The lid of a vehicle's electrics tub, and two hatches in it, are sealed by closed-cell foam 4.5 mm thick. Foam seals well when squeezed by a third, and creeps when squeezed flat. We need something at every screw that sets the gap and lets the screw be properly tight.

Some screws are M6 and some M8; one part should serve both. The foam will be cut out to suit it. At the narrowest place the foam strip is 24 mm wide with the screw in its middle, and at least 4 mm of foam must remain on each side. Clamp force is 8 kN, since a water cannon standing on the lid pulls with up to 1.8 kN at a screw. It is damp there. The plates are painted stainless steel and the screws bare stainless steel; the M6 ones have sealing washers under their heads, the M8 ones none. One vehicle takes 33, so about 2,000 a year.

A third off 4.5 mm leaves 3 mm, so the spacer is a plain ring cut from 3 mm sheet of stainless steel 304. The sheet's own thickness sets the gap, and no face needs machining.

The 8.4 mm bore passes an M8 screw. An M6 is loose in it, which does no harm, because the cut-out in the foam holds the ring in place.

An outside diameter of 14 mm leaves 98 mm² under the clamp: 8,000 / 98 = 81 MPa, which 304 bears without yielding, as it yields at about 205 MPa. In the 24 mm strip, with a cut-out of 14.2 mm, 4.9 mm of foam remains on each side. A larger ring would ease the stress but eat into the seal.

The ring is stainless steel because the plates and screws are. Aluminium doesn't rust, but it is the wrong metal here. Water gets in past the M8 screws, and a small aluminium ring that stands wet between stainless steel parts is eaten away, and the clamp force goes with it. The rings are laser-cut and tumbled to take off the burr, so they sit flat.

CAD program (CadQuery, mm):

```python
"""Lid spacer."""

import cadquery as cq

SPACER_T = 3  # sheet of stainless steel 304; aluminium would corrode between the stainless plates
SPACER_D = 14


outside = SPACER_D
bore = 8.4
height = SPACER_T

result = cq.Workplane("XY").circle(outside / 2).circle(bore / 2).extrude(height)
```
